Pilots strap a battery, with a small camera on it, to the flat top plate of a quadcopter: 135 g in all. Something between plate and pack has to stop it sliding and keep it off the screw heads.

All sizes are from the plate's centre:
- strap slots on all four sides, their inner edges at 13.8 mm, must stay open;
- screw heads under the pack, 2 mm high, lie 16 mm out and beyond;
- spare screw holes, 2 mm across, lie on the diagonals at 11.3 and 14.1 mm and must stay usable;
- the plate has an 11 mm hole in the middle;
- shocks reach 50 g;
- outdoor use, 1,500 a year.

Grip and weather point to EPDM rubber. A flat shape with adhesive backing can be die cut from sheet, at little cost for tooling.

The thickness is 3 mm, so the pack rides 1 mm above the 2 mm screw heads. At 50 g the payload presses with 66 N. Over about 463 mm² that is 0.14 MPa, so the rubber gives little.

The pad is a 27 mm square. Its edges at 13.5 mm stop 0.3 mm short of the strap slots, which makes it as large as the strap allows. Four notches 4.2 mm wide run in along the diagonals to 9.8 mm from the centre and keep both sets of spare holes free, though an M2 head on the inner set presses the rubber back by 0.4 mm. A 12 mm hole leaves the plate's own 11 mm hole open, with 0.5 mm all round for placing by hand. The outer corners are rounded to 1.5 mm so that they don't peel.

The part in CadQuery (millimetres):

```python
"""Battery pad."""

import cadquery as cq

PAD_W, PAD_T, PAD_BORE, PAD_NOTCH_W, PAD_NOTCH_R = 27.0, 3.0, 12.0, 4.2, 9.8

result = (
    cq.Workplane("XY")
    .rect(PAD_W, PAD_W)
    .extrude(PAD_T)
    .faces(">Z")
    .workplane()
    .polarArray(PAD_NOTCH_R + 10, 45, 360, 4)
    .slot2D(20, PAD_NOTCH_W)
    .cutThruAll()
    .edges("|Z and (>X or <X or >Y or <Y)")
    .fillet(1.5)
    .faces(">Z")
    .workplane()
    .hole(PAD_BORE)
)
```
